Design the top section of a load center's insulating pan, where three 240 V bus bars meet the main breaker. x runs from the centre, z up from the seam with the polycarbonate section below, h from the steel back.

- Section below: 208 mm wide, deck h 6.5 to 9; h 4 to 6.5 is free beneath it for 28 mm.
- Insulating sheet: on the steel back, h 0 to 1, 218 mm wide, up to z 68.6.
- Outer bars: on h 9, x ±25 to ±66.7, ending at z 51.6. Studs (±38.1, 39.6) have 12 x 1.5 mm flanges underneath.
- Middle bar: 66 mm wide up to z 4.6, then 33, climbs from h 1 to h 9 between z 10.6 and 20.6, ends at 51.6.
- Neutral bars: 14 mm wide at x ±93. Their plate lies at h 27, with a 4.8 mm tapping screw (110, 43.6) and an insulated 1/4 in bonding screw (119, 26.6).
- Box: 6.35 mm shoulder screws (±120, 9.6), 0.6 mm float.
- Inner cover: rests at h 79, (±120, 58.6), 100 N.
- Breaker: from z 71.6.

Phases need 19 mm in air, 31.8 over surfaces. 10,000 yearly.

Three phases come close together here, so the walls matter most. The outer bars lie only 8.5 mm from the middle one. Walls rising 29 mm from the deck stand between them and run 16 mm past the bars' ends. The shortest way round is then about 35 mm, above the 31.8 required.

I mould it in flame-retardant polycarbonate, which insulates and welds to the section below. The deck is 2.5 mm thick, with a slot for the climbing bar and cups for the stud flanges. A 27 mm lap runs under the next section and closes the seam.

The deck widens to 260 mm to reach the box screws. Their 7.6 mm holes give the float. The bonding screw stands in a boss of its own, so without the screw the neutral is free of the box.

Two posts carry the inner cover. Their cross section keeps the arms at 3.5 mm or less for moulding. The whole 100 N on one post gives 100 / 39 = 2.6 MPa at its thin end.

CAD program (FreeCAD, mm):

```python
"""Pan head. x is the brief's x, y its z + 645.4 (the seam lies at ROW_END), z its h."""

from math import radians, tan
import FreeCAD as App
import Part
from FreeCAD import Vector

T = 1.5
FRONT_T = T
FACE = -82
PITCH, ROWS, ROW_0 = 25.4, 21, 112  # 1 in plug-in breakers
ROW_END = ROW_0 + ROWS * PITCH
POLE = 38.1
BAY = -FACE - FRONT_T - T
SHEET_T = 1
BAR_T = 3
WALL = 2.5
TONGUE = SHEET_T + BAR_T
DECK = TONGUE + 2 * WALL
BAR_TO = 697
TAIL_W = 33
TAIL_RISE = (656, 666)
STUD_Z = 685
STUD_FLANGE = 12
NEUTRAL_X = 93
NEUTRAL_W = 14
NEUTRAL_H = 18
NEUTRAL_TOP = DECK + NEUTRAL_H
BOND_AT = (119, 672)
PLATE_FIXING = (110, 689)
FIXING_L = 16
FIXING_PILOT = 3.9
FIXING_BOSS = 10.5
BOND_BOSS, BOND_RIBS = 15, 20  # the bonding screw stands in an insulating boss: without it the neutral is free of the box
DRAFT, ROOT, JOINT, LAP = 0.6, 0.6, 0.2, 27
PAN_W = 208
PAN_TO = 714
HEAD_W = 260
RAIL_X = 69.5
BARRIER_X, BARRIER_TOP = 20.5, 38
CHANNEL = (NEUTRAL_W + WALL) / 2 + JOINT  # walls on both sides of a neutral bar take the wires' pull and the screws' torque
GUARD_X, GUARD_TOP = NEUTRAL_X - CHANNEL, 25
CUP_D, CUP_BORE, CUP_DEPTH = 18, STUD_FLANGE + 1.5, 2
RIBS_X = (35, 82, 102.5)
PAN_HOLE = 7.6
PAN_BOSS = 12
HEAD_SCREWS = [(x, 655) for x in (-120, 120)]
POST_Z = 704
POST_ARM = (12, 3.5)


def block(x, y, w, l, start, end):
    """A moulded wall or opening that narrows from its start to its end."""
    h = abs(end - start)
    d = h * tan(radians(DRAFT))
    wedge = Part.makeWedge(-w / 2, 0, -l / 2, -l / 2 + d, -w / 2 + d,
                           w / 2, h, l / 2, l / 2 - d, w / 2 - d)
    turn = 90 if end > start else -90
    wedge.Placement = App.Placement(Vector(x, y, start), App.Rotation(Vector(1, 0, 0), turn))
    return wedge


def boss(x, y, d, start, end):
    h = abs(end - start)
    return Part.makeCone(d / 2, d / 2 - h * tan(radians(1)), h,
                         Vector(x, y, start), Vector(0, 0, 1 if end > start else -1))


def slab(xs, ys, zs):
    return Part.makeBox(xs[1] - xs[0], ys[1] - ys[0], zs[1] - zs[0], Vector(xs[0], ys[0], zs[0]))


def tongue(edge):
    """The lap that runs under the next lower section of the pan and lies on the middle bar."""
    return slab((-PAN_W / 2, PAN_W / 2), (edge - LAP, edge + WALL + JOINT), (TONGUE, TONGUE + WALL))


def round_roots(part):
    """Fillets where the walls stand on the deck."""
    roots = []
    for e in part.Edges:
        if all(abs(v.Z - DECK) < 0.01 for v in e.Vertexes):
            c = e.CenterOfMass
            # leave out the deck's own outline
            if abs(c.x) < HEAD_W / 2 - 3 and start + 0.5 < c.y < PAN_TO - 0.5:
                roots.append(e)
    return part.makeFillet(ROOT, roots)


def screw_boss(part, x, y, top=DECK, d=PAN_BOSS):
    """It stands on the box's back; its hole widens both ways from the deck's underside."""
    part = part.fuse(boss(x, y, d, DECK - WALL, 0))
    for end in (0, top):
        part = part.cut(boss(x, y, PAN_HOLE + 2 * abs(end - DECK + WALL) * tan(radians(1)), end, DECK - WALL))
    return part


def fixing_boss(part, x, y):
    part = part.fuse(boss(x, y, FIXING_BOSS, DECK, NEUTRAL_TOP))
    return part.cut(boss(x, y, FIXING_PILOT + 0.2, NEUTRAL_TOP, NEUTRAL_TOP - FIXING_L))


def post(x, y):
    """A cross that stands on the box's back and carries the inner cover."""
    return [block(x, y, *arm, *span)
            for span in ((DECK, BAY), (DECK - WALL, 0))
            for arm in (POST_ARM, POST_ARM[::-1])]


def under_ribs(start, end):
    return [block(s * x, (start + end) / 2, 2, end - start, DECK - WALL, SHEET_T)
            for x in RIBS_X for s in (-1, 1)]


start = ROW_END + JOINT / 2
middle, length = (start + PAN_TO) / 2, PAN_TO - start - 2

pan = slab((-HEAD_W / 2, HEAD_W / 2), (start, PAN_TO), (DECK - WALL, DECK))
pan = pan.makeFillet(4, [e for e in pan.Edges if e.BoundBox.ZLength > 1])

walls = [tongue(ROW_END)]
walls += under_ribs(ROW_END - LAP + 1, PAN_TO - 1)
walls.append(block(0, start + WALL / 2 + 1, 2 * BARRIER_X + WALL, WALL, DECK, BARRIER_TOP))
for s in (-1, 1):
    for x in (BARRIER_X, RAIL_X):  # between the studs, and toward the neutral
        walls.append(block(s * x, middle, WALL, length, DECK, BARRIER_TOP))
for x, y in HEAD_SCREWS:  # a rib ties each post to its screw
    walls += post(x, POST_Z)
    walls.append(block(x, (y + POST_Z) / 2, WALL, POST_Z - y, DECK - WALL, 0))
pan = pan.fuse(walls).removeSplitter()
pan = round_roots(pan)

for s in (-1, 1):
    for x in (GUARD_X, NEUTRAL_X + CHANNEL):
        pan = pan.fuse(block(s * x, (start + BAR_TO) / 2, WALL, BAR_TO - start - 2, DECK, GUARD_TOP))
    pan = pan.fuse(boss(s * POLE, STUD_Z, CUP_D, DECK - WALL, DECK - WALL - CUP_DEPTH))  # cup for the stud's flange
    pan = pan.cut(boss(s * POLE, STUD_Z, CUP_BORE, DECK, DECK - CUP_DEPTH))
pan = pan.cut(slab((-TAIL_W / 2 - 1, TAIL_W / 2 + 1), (TAIL_RISE[0] - 2, BAR_TO + 1), (0, DECK)))
for at in HEAD_SCREWS:
    pan = screw_boss(pan, *at)
pan = fixing_boss(pan, *PLATE_FIXING)
pan = pan.fuse(boss(*BOND_AT, BOND_BOSS, DECK, NEUTRAL_TOP))
for rib in ((BOND_RIBS, WALL), (WALL, BOND_RIBS)):
    pan = pan.fuse(block(*BOND_AT, *rib, DECK, NEUTRAL_TOP))
pan = screw_boss(pan, *BOND_AT, NEUTRAL_TOP, BOND_BOSS)

result = pan.removeSplitter()
Part.show(result)
```
